An axle is needed for a pallet shuttle's driven, overhung rail wheel. Along it, with zero at the wheel's inner face and outward positive, sit these neighbours, all with 25 mm bores: the wheel from 0 to +35, closed by a cap that bears on its outer face; a double-row bearing from −25.6 to −5; a second bearing from −53 to −38; and a chain sprocket from −91 to −53. Wheel and sprocket turn with the axle and must not slide off. The wheel presses with 2.27 kN at +20 and takes up to 15 N m. It must come off from outside without disturbing the bearings. The opening round the axle at −5 is 44 mm. There are eight in each vehicle and 2,400 a year.

The load hangs 35 mm outside the middle of the outer bearing, so the axle bends most there: 2.27 kN × 35.3 mm = 80 N m, or 52 MPa in a 25 mm round. That is light for 42CrMo4 and leaves room for rail joints.

A collar 31 across and 5 long separates the bearing from the wheel and gives both a shoulder. The outer end stops at +34.5, half a millimetre inside the wheel's face. The cap, pulled by an M6 screw in the axle's end, therefore clamps the wheel on the collar and not itself on the axle. One screw frees the wheel.

At the inner end a circlip groove, 23.9 at its root, holds the sprocket against the bearing. Two keyseats for 8 × 7 × 25 keys drive wheel and sprocket. It is turned from both ends, since the collar stands between the seats, and is 129.5 long.

CAD program (CadQuery, mm):

```python
"""Lane axle."""

import cadquery as cq

DRILL_POINT = 0.3
KEY_WIDTH, KEY_HEIGHT, KEY_SHAFT_DEPTH, KEY_LENGTH = 8, 7, 4, 25
BEARING_WIDTH = 20.6
WIDTH = 980
WHEEL_WIDTH = 40
STAR_THICK = 5
LANE_WHEEL_Y = WIDTH / 2 - WHEEL_WIDTH
SIDE_Y = 435
BLOCK_THICK = 40
BLOCK_LIP = 2
SPIGOT_LENGTH = 10
BLOCK_Y = SIDE_Y - BLOCK_THICK
AXLE_D, COLLAR_D = 25, 31
SPROCKET_LENGTH = 38
LANE_SPROCKET_Y = BLOCK_Y + BLOCK_LIP - SPROCKET_LENGTH


def turned(profile):
    """Revolves the points (radius, z) about Z."""
    return cq.Workplane("XZ").polyline(profile).close().revolve(360, (0, 0), (0, 1))


def shaft_profile(steps):
    """Points (radius, z) of a shaft of steps (diameter, from, to), with a lead-in at both ends."""
    points = [p for d, z0, z1 in steps for p in ((d / 2, z0), (d / 2, z1))]
    (r0, z0), (r1, z1) = points[0], points[-1]
    return [(0, z0), (r0 - 1, z0), (r0, z0 + 1), *points[1:-1], (r1, z1 - 1), (r1 - 1, z1), (0, z1)]


def tapped_hole(size, pitch, depth, top):
    """Threaded bore down from top, with its deeper core drilling and drill point."""
    core = size - pitch
    deep = depth + 3 * pitch
    return turned([
        (0, top),
        (size / 2, top),
        (size / 2, top - depth),
        (core / 2, top - depth),
        (core / 2, top - deep),
        (0, top - deep - DRILL_POINT * core),
    ])


OUTER_BEARING_Y = SIDE_Y + SPIGOT_LENGTH - BEARING_WIDTH
STAR_Z = WHEEL_WIDTH - STAR_THICK
WHEEL_KEY_Z = 17
CLIP_GROOVE = 1.3
CLIP_ROOT = 23.9
AXLE_END = STAR_Z - 0.5


def axle_steps(clip, collar, hub):
    groove = clip - CLIP_GROOVE - 0.1
    return [
        (AXLE_D, groove - 2.6, groove),
        (CLIP_ROOT, groove, groove + CLIP_GROOVE),
        (AXLE_D, groove + CLIP_GROOVE, collar),
        (COLLAR_D, collar, hub),
        (AXLE_D, hub, AXLE_END),
    ]


LANE_AXLE_STEPS = axle_steps(LANE_SPROCKET_Y - LANE_WHEEL_Y, OUTER_BEARING_Y + BEARING_WIDTH - LANE_WHEEL_Y, 0)
LANE_AXLE_KEYS = (LANE_SPROCKET_Y + SPROCKET_LENGTH / 2 - LANE_WHEEL_Y, WHEEL_KEY_Z)

keyseats = (
    cq.Workplane("YZ")
    .workplane(offset=AXLE_D / 2 - KEY_SHAFT_DEPTH)
    .pushPoints([(0, z) for z in LANE_AXLE_KEYS])
    .slot2D(KEY_LENGTH, KEY_WIDTH, 90)
    .extrude(KEY_HEIGHT)
)

result = (
    turned(shaft_profile(LANE_AXLE_STEPS))
    .cut(keyseats)
    .cut(tapped_hole(6, 1, 13, AXLE_END))
)
```
